Pairs of these wheels carry a one-tonne tracked carrier along the inside of its rubber track. They turn on fixed axles, in mud and over stones.

Widths count outward from the track's middle plane.
- Axle: 90 mm above the track's running face.
- Running face: flat from 32 mm, where the guide teeth end, to 82 mm.
- Bearings: two of 52 mm outside diameter, from 45 to 75 mm.
- Shaft seal: 47 mm outside, 7 mm wide, inboard of the bearings.
- Cap: seats at 86 mm, is piloted in the bearing bore and holds the outer rings; three M6 screws on a 34.5 mm radius.
- Load: 3.7 kN down with 3 kN sideways at the rim.
- Quantity: 1,600 a year. No money for dies.

Stones rule out a brittle wheel and the budget rules out forging, so this is a sand casting in ductile iron, turned where it runs.

The rim is 180 mm across and spans 38 to 80 mm, which clears the guide teeth by 6 mm. It is 6.5 mm thick. One 7 mm web joins it to the hub. The web lies between 57 and 64 mm, close to the middle of both rim and bearings, so the weight passes straight through it. Six ribs on its outer face stiffen it against side loads. Rim and hub taper towards their open ends, so the pattern draws.

The bearing bore ends in a shoulder at 45 mm, where it narrows to the 47 mm seal seat; the cap keeps the outer rings there, with 0.1 mm of play. The hub is 84 mm across at the cap, which leaves 4.5 mm of iron outside each M6 thread.

The part in CadQuery (millimetres):

```python
"""Road wheel."""

import cadquery as cq

WHEEL_R = 90
RIM_Z0, RIM_Z1, RIM_T = 38, 80, 6.5
HUB_Z0, HUB_Z1, HUB_R, NAVE_R = 37, 86, 42, 32
WEB_T = 7
ROAD_WEB_Z = 57
RIBS, RIB_T, RIB_H = 6, 6, 9
CAP_SCREWS = 3
CAP_SCREW_R = 34.5
CAP_THREAD = 11
BEARINGS = {"6204": (20, 47, 14), "6205": (25, 52, 15), "32009": (45, 75, 20), "32010": (50, 80, 20), "HK 2020": (20, 26, 20), "K 20x24x13": (20, 24, 13), "HK 1412": (14, 20, 12)}
AXLE_D, WHEEL_BORE, WHEEL_BEARING_W = BEARINGS["6205"]
WHEEL_SEAL = (35, 47, 7)
BOSS_END = 45
SLIP = 0.02
EDGE_BREAK, CAST_EDGE_R = 0.4, 1  # on the cut and on the cast edges that a hand meets


def C(size):
    return cq.Sketch.chamfer, size


def R(size):
    return cq.Sketch.fillet, size


def outline(*corners):
    """A polygon whose corners may carry a chamfer C(...) or a radius R(...)."""
    points = [c[:2] for c in corners]
    sketch = cq.Sketch().polygon(points + points[:1])
    for x, y, (ease, size) in (c for c in corners if len(c) == 3):
        corner = sketch.reset().vertices(cq.selectors.NearestToPointSelector((x, y, 0)))
        sketch = ease(corner, size)
    return sketch.reset()


def tapped_hole(d, depth, pitch):
    """A blind thread down from z = 0, with its core hole three pitches deeper."""
    core = (d - pitch) / 2
    return (
        cq.Workplane("XZ")
        .polyline([(0, 0), (0, -depth - 3 * pitch - core * 0.36), (core, -depth - 3 * pitch), (core, -depth), (d / 2, -depth), (d / 2, 0)])
        .close()
        .revolve(360, (0, 0, 0), (0, 1, 0))
    )


def wheel_section(radius, web_z):
    """Rim, web and hub of a cast wheel, bored for its seal and two bearings."""
    rim, bore, seal = radius - RIM_T, (WHEEL_BORE - SLIP) / 2, WHEEL_SEAL[1] / 2
    return outline(
        (seal, HUB_Z0, C(0.8)), (NAVE_R, HUB_Z0, C(EDGE_BREAK)), (NAVE_R + 1, web_z, R(4)), (rim - 1, web_z, R(3)), (rim, RIM_Z0, R(CAST_EDGE_R)),
        (radius, RIM_Z0, C(1.5)), (radius, RIM_Z1, C(1.5)), (rim, RIM_Z1, R(CAST_EDGE_R)), (rim - 0.6, web_z + WEB_T, R(2.5)),
        (HUB_R + 0.8, web_z + WEB_T, R(3)), (HUB_R, HUB_Z1, C(EDGE_BREAK)), (bore, HUB_Z1, C(0.8)), (bore, BOSS_END), (seal, BOSS_END))


def wheel_rib():
    web = ROAD_WEB_Z + WEB_T
    half = [(RIB_T / 2 + 4, web - 1), (RIB_T / 2 + 4, web), (RIB_T / 2 + 0.6, web, R(3)), (RIB_T / 2, web + RIB_H, R(1.5))]
    profile = outline(*half, *[(-y, *rest) for y, *rest in half[::-1]])
    return cq.Workplane("YZ").workplane(offset=HUB_R - 2).placeSketch(profile).extrude(WHEEL_R - RIM_T - HUB_R + 3)


wheel = cq.Workplane("XZ").placeSketch(wheel_section(WHEEL_R, ROAD_WEB_Z)).revolve(360, (0, 0, 0), (0, 1, 0))

rib = wheel_rib()
for i in range(RIBS):
    wheel = wheel.union(rib.rotate((0, 0, 0), (0, 0, 1), i * 360 / RIBS))

screw_hole = tapped_hole(6, CAP_THREAD, 1).translate((CAP_SCREW_R, 0, HUB_Z1))
for i in range(CAP_SCREWS):
    wheel = wheel.cut(screw_hole.rotate((0, 0, 0), (0, 0, 1), i * 360 / CAP_SCREWS))

result = wheel
```
